- The head of a cut-out figure is a 4 mm acrylic sheet, only 88 mm wide at the neck. This part stops it nodding in wind and when the arms start.
- Datum: top of the shoulder shelf, at the sheet's back, on the centre line.
- Shelf: acrylic, 5 thick, with a slot 30.3 × 5.3 running front to back, centred 24 behind the sheet.
- Sheet: upright grooves 2 deep for 30 mm tenons, centred 54.5 and 264.5 up.
- The neck is about 105 up and the cap ends 360 up. Nothing may show from the front.
- Wind load: about 3 N near the middle of the head.
- Sun and dry air; 20 a year.

The load is small, so stiffness decides. At the neck the sheet alone has 88 × 4³ / 12 = 470 mm⁴. A plate standing on edge behind it is the cheapest cure: 5 mm acrylic, laser-cut and cemented, since the sheet and shelf are acrylic too.

It is 46 mm deep at the shelf, where the bending is greatest, and tapers to 12 mm at the top, 304.5 mm up. At the neck it is still 39 mm deep. Even with its window it has 5 × (39³ − 16³) / 12 = 23,000 mm⁴, some fifty times the sheet's own.

The 110 × 16 mm window lies along the middle of the depth, where material adds little, and saves 10 g. One tab enters the shelf, and two short tenons enter the blind grooves, so the printed face stays whole.

The part in CadQuery (millimetres):

```python
"""Neck rib, lying on its side.

x runs back from the printed face and y up from the ground; the brief's datum is at x = 4, y = 735.5, z = 2.5.
"""

import cadquery as cq

THICK = 5
FACE = 4  # the one printed sheet that the figure and both arms are cut from
PLAY = 0.3  # of a tab in its slot
LEAD_IN = 0.8  # chamfer at the corners of a tab
TAB = 30  # usual width of a tab
MORTISE_DEPTH = 2  # blind, in the back of the front sheet
SERVO_TAB_THICK = 2.5
HORN_FACE = 19.5
LEVER_Z = 754
LEVER_GAP = 1.5  # with the three values above, it sets the height of the shelf's top
SHELF_TOP = LEVER_Z - LEVER_GAP - HORN_FACE + SERVO_TAB_THICK
NECK_RIB = [(FACE, SHELF_TOP, 0), (50, SHELF_TOP, 0), (50, 790, 40), (16, 1040, 5), (FACE, 1040, 0)]
NECK_TENONS, NECK_TAB_Y = (790, 1000), 28
NECK_WINDOW, NECK_WINDOW_AT = (110, 16), (24, 810)


def outline(corners):
    """A plate through (x, y, radius) corners."""
    plate = cq.Workplane("XY").polyline([c[:2] for c in corners]).close().extrude(THICK)
    for x, y, radius in corners:
        if radius:
            corner = cq.selectors.NearestToPointSelector((x, y, THICK / 2))
            plate = plate.edges("|Z").edges(corner).fillet(radius)
    return plate


def tab(reach):
    """A tab toward +y with chamfered corners; it stops short of the slot's depth."""
    return (
        cq.Workplane("XY")
        .box(TAB, reach, THICK, centered=(True, False, False))
        .edges("|Z and >Y")
        .chamfer(min(LEAD_IN, reach / 3))
        .translate((0, -PLAY, 0))
    )


window = cq.Workplane("XY").center(*NECK_WINDOW_AT).slot2D(*NECK_WINDOW, angle=90).extrude(THICK)

rib = outline(NECK_RIB).cut(window)
rib = rib.union(tab(THICK).rotate((0, 0, 0), (0, 0, 1), 180).translate((NECK_TAB_Y, SHELF_TOP, 0)))
for z in NECK_TENONS:
    rib = rib.union(tab(MORTISE_DEPTH).rotate((0, 0, 0), (0, 0, 1), 90).translate((FACE, z, 0)))

result = rib
```
